This conductor takes phase L2 from the changeover switch up to the bolt where the installer connects the load: 160 A continuous, and 8 kA for 1 s with a peak of 13.6 kA.

Datum: the M8 bolt of the switch's terminal, at the terminal's back face. The bar is clamped against that face, from behind. The terminal is 20 mm wide, and the switch's case begins 16 mm below the bolt. Higher up, an insulator with an M8 thread stands 156 mm above the datum; its end face lies 10 mm further forward. The load's M8 bolt, for a 70 mm² lug, belongs 205 mm above the datum and is put in from behind. Leave a place for a tap wire with an M4 ring lug within 40 mm above the terminal.

The bars of L1 and L3 run alongside at 35 mm centres. Insulation for 6 kV impulse needs 5.5 mm of air. Up to 40 °C; 1,000 a year.

Current, two fixed faces and the neighbours' distance decide this bar. It is flat copper, 20 x 4 mm, bent twice and drilled, which needs no tool of its own at 1,000 a year.

At an 8.5 mm bolt hole (20 - 8.5) x 4 = 46 mm² remain, or 3.5 A/mm² at 160 A; in the full section it is 2 A/mm². A width of 20 mm leaves 15 mm of air to each neighbour, where 5.5 mm is needed.

The lower end lies behind the terminal and the upper end in front of the insulator, 10 mm further forward. With the bar's own 4 mm, that makes a joggle of 14 mm, bent at 30°.

At 13.6 kA peak a neighbour pushes with 2e-7 x 13,600² / 0.035 = 1,060 N/m, or 165 N over the 156 mm between the bolts. On edge the bar sees about 12 MPa from that.

Both ends run 10 mm past their bolts. The M4 thread for the tap sits 29 mm above the lower one, on the flat.

CAD program (CadQuery, mm):

```python
"""Middle load bar."""

import math
import cadquery as cq

SHEET = 1.5
STUD_H = 13
PLATE_T = 2.5
PLATE_W = SHEET + STUD_H + PLATE_T
M4 = 4
SHAFT_V = 328
BASE_T = 3
BACK_W = PLATE_W + BASE_T
CELL_D = 78
CAP_H = 12
DECK = CELL_D + CAP_H
ROTOR_WS = [BACK_W + DECK + CELL_D / 2, BACK_W + CELL_D / 2]  # mains in front, generator behind
BAR_WIDE, BAR_T, BOLT_HOLE = 20, 4, 8.5  # M8, for lugs of 70 mm2
TERMINAL_TO = 75
TERMINAL_BOLT = 65
BAR_END = TERMINAL_TO - TERMINAL_BOLT  # beyond its bolt
INSULATOR_H = 50
LOAD_BAR_TOPS, LOAD_BOLT_DOWN, INSULATOR_DOWN = [578, 608, 638], 10, 59
SENSE_SCREW_V, JOGGLE_V, JOGGLE_ANGLE = 422, 436, 30


def load_bar_line(top):
    """The bar's back face, from behind the switch's terminal up (y) and forward (z) onto the insulator.

    The origin lies on the terminal bolt's axis at this face, so BAR_T behind the brief's datum.
    """
    start = SHAFT_V + TERMINAL_BOLT
    rise, knee = PLATE_W + INSULATOR_H - (ROTOR_WS[1] - 1.5 * BAR_T), JOGGLE_V - start
    return [(-BAR_END, 0), (knee, 0), (knee + rise / math.tan(math.radians(JOGGLE_ANGLE)), rise), (top - start, rise)]


top = LOAD_BAR_TOPS[1]

line = load_bar_line(top)
lean = BAR_T * math.tan(math.radians(JOGGLE_ANGLE / 2))
shifts = [0, -lean, -lean, 0]
other = [(y + shift, z + BAR_T) for (y, z), shift in zip(line, shifts)]

result = cq.Workplane("YZ").polyline(line + other[::-1]).close().extrude(BAR_WIDE / 2, both=True)

# the bends: inside radius BAR_T, outside radius 2 * BAR_T
for (y, z), radius in [
    (other[1], BAR_T),
    (line[1], 2 * BAR_T),
    (line[2], BAR_T),
    (other[2], 2 * BAR_T),
]:
    result = result.edges(cq.selectors.NearestToPointSelector((0, y, z))).fillet(radius)

end, rise = line[-1]
result = (
    result.copyWorkplane(cq.Workplane("XY", origin=(0, 0, rise + BAR_T)))
    .pushPoints([(0, 0), (0, end - INSULATOR_DOWN), (0, end - LOAD_BOLT_DOWN)])
    .hole(BOLT_HOLE)
    .copyWorkplane(cq.Workplane("XY", origin=(0, 0, rise + BAR_T)))
    .pushPoints([(0, SENSE_SCREW_V - SHAFT_V - TERMINAL_BOLT)])  # for a wire's lug
    .hole(M4)
)
```
